Each end of a warehouse vehicle needs a soft edge that feels contact and gives way. In plan the body is 456 × 740 mm with corners cut 60 × 80 mm and blended. A steel rail follows that outline 2.7 mm inside it, from 28 to 49.5 mm above the floor, round the end and both corners. On the rail lie 10 mm of foam and a 3.5 mm ribbon switch, both 9 mm high, from 33 to 42 mm up. Covers begin 50 mm up. Side trims end 145 mm from the vehicle's middle, and nothing may stand more than 20 mm outside the outline. The vehicle touches at 0.1 m/s or less and then stops within 10 mm. Both ends are alike, so 800 are needed yearly, for indoor floors.

The switch must close almost at once, and the foam must then be free to yield, so the bumper is a thin hollow skin rather than a solid block. I mould it in EPDM of 50 Shore A. One mould serves both ends.

The walls are 2.5 mm. The front stands 18 mm outside the body's outline, which leaves 18.2 mm between it and the rail. Foam of 14 mm and the switch fill 17.5 mm of that, so the skin moves 0.7 mm before it presses the switch.

The depth follows from the 10 mm in which the vehicle stops. Soft foam gives about 70% of its thickness before it goes hard. The brief's 10 mm of foam would give 7 mm, so with the 0.7 mm the bumper would yield 7.7 mm and fall 2.3 mm short. Foam of 14 mm yields 0.7 + 9.8 = 10.5 mm, and the front that it needs is still inside the 20 mm allowed.

This asks three things of the neighbours. The foam strip must be 14 mm thick: behind this front a 10 mm strip would let the skin move 4.7 mm before it presses the switch. The ribbon switch lies 4 mm further out, so it must be 13 mm longer to reach as far round the corners. The ends of the side trims must come out 4 mm with the bumper.

The back is open over 10 mm of height, enough for the 9 mm foam. Above and below, two lips lie on the rail and are bonded to it, so the rail closes the section. The lips are thin enough to strip off the core. The skin runs from 26 to 49.8 mm, just under the covers, with its outer edges rounded 9 mm above and 5 mm below. Its ends stop half a millimetre from the trims.

The model, in build123d:

```python
"""Bumper. A soft hollow section, shut by the rail that its two lips are bonded to. The ribbon switch trips in the first millimetre, and the foam behind it then gives way."""

from build123d import *

ADD = Mode.ADD
CUT = Mode.SUBTRACT
FAR = 600
HALF_W, HALF_L = 228, 370
CORNER_X, CORNER_Y = 60, 80
END_BLEND, SIDE_BLEND = 40, 100
FOOT_Y = 145
BUMPER_OUT, BUMPER_Z, BUMPER_R = 18, (26, 49.8), (5, 9)  # the front leaves room for 14 of foam and the switch
RAIL_IN = 2.7
EDGE_Z = (33, 42)
BUMPER_WALL = 2.5


def mirrored(half):
    """A whole outline from its right half."""
    return half + [(-p[0], *p[1:]) for p in reversed(half)]


def level(z):
    return Plane.XY.offset(z)


def outline(points, plane=Plane.XY):
    """A polygon; a third number rounds that corner."""
    with BuildSketch(plane) as sketch:
        flat = [p[:2] for p in points]
        area = sum(a[0] * b[1] - a[1] * b[0] for a, b in zip(flat, flat[1:] + flat[:1]))
        Polygon(*(flat if area > 0 else flat[::-1]), align=None)
        for radius in sorted({p[2] for p in points if len(p) > 2}):
            spots = [Vector(p[:2]) for p in points if p[2:] == (radius,)]
            fillet([v for v in sketch.vertices() if any((Vector(v) - s).length < 1e-6 for s in spots)], radius)
    return sketch.sketch


def prism(points, plane, length, mode=ADD):
    extrude(outline(points, plane), length, dir=plane.z_dir, mode=mode)


def block(x0, x1, y0, y1, z0, z1, mode=ADD):
    with Locations(((x0 + x1) / 2, (y0 + y1) / 2, (z0 + z1) / 2)):
        Box(abs(x1 - x0), abs(y1 - y0), abs(z1 - z0), mode=mode)


def plan(inset):
    """The body's outline, moved inward."""
    side = (HALF_W - inset, HALF_L - CORNER_Y - inset / 3, max(SIDE_BLEND - inset, 30))
    end = (HALF_W - CORNER_X - inset / 2, HALF_L - inset, max(END_BLEND - inset, 12))
    return mirrored([(end[0], -end[1], end[2]), (side[0], -side[1], side[2]), side, end])


def bumper_form(wall):
    with BuildPart() as part:
        prism(plan(wall - BUMPER_OUT), level(BUMPER_Z[0] + wall), BUMPER_Z[1] - BUMPER_Z[0] - 2 * wall)
        fillet(part.edges().group_by(Axis.Z)[-1], BUMPER_R[1] - wall)
        fillet(part.edges().group_by(Axis.Z)[0], BUMPER_R[0] - wall)
        prism(plan(RAIL_IN - wall), Plane.XY, FAR, CUT)
    return part.part


outside, hollow = bumper_form(0), bumper_form(BUMPER_WALL)
with BuildPart() as part:
    add(outside)
    add(hollow, mode=CUT)
    prism(plan(-3), level(EDGE_Z[0] - 0.5), EDGE_Z[1] - EDGE_Z[0] + 1, CUT)
    block(-FAR, FAR, -FAR, FOOT_Y + 0.5, 0, FAR, CUT)

result = part.part
```
